When a loaded die cart spins on the spot, its rear wheel forks are pushed sideways. This part ties a fork's two cheeks together at the front.
- The cheeks are 25 mm structural steel, with inner faces 334 mm apart, welded along 295 mm under a top plate.
- Side force: about 7 kN at the wheel axle, 237 mm below the top plate, in either direction. The axle is clamped to one cheek and slides in the other, so the first takes all of this force.
- The wheels, 450 mm in diameter, turn about an axle 200 mm behind the swivel's axis. The cheeks reach 135 mm ahead of that axis and are 105 mm deep at their front edge.
- Needed: 120 a year.

Without a tie, the clamped cheek alone resists the side push, and it bends the thin way: 7 kN x 237 mm on one cheek is up to about 54 MPa, reversing, across its top weld. A plate set across the fork meets the same push edgewise and makes a stiff corner with cheeks and top plate. It is a plain rectangle, 334 x 90 x 25 mm, laser cut from S355 like the cheeks it is welded to. Its depth of 90 leaves 15 mm of cheek below for the weld. Set 100 to 125 mm ahead of the swivel's axis, it has more than 100 mm of air to the tread at its own height.

CAD program (CadQuery, mm):

```python
"""Fork brace.

Drawn flat: x runs across the fork from the swivel's axis, y is the height above the floor, with the top plate's underside at 462, and z runs forward from the brace's rear face.
"""

import cadquery as cq

WEB_T = 25
WHEEL_PITCH = 110
GANG = 3
FORK_IN = GANG * WHEEL_PITCH // 2
FORK_GAP = 4
FORK_Z = 462
BRACE_H = 90


def make_fork_brace():
    return (
        cq.Workplane("XY", origin=(-FORK_IN, FORK_Z - BRACE_H, 0))
        .box(2 * FORK_IN + FORK_GAP, BRACE_H, WEB_T, centered=False)
    )


result = make_fork_brace()
```
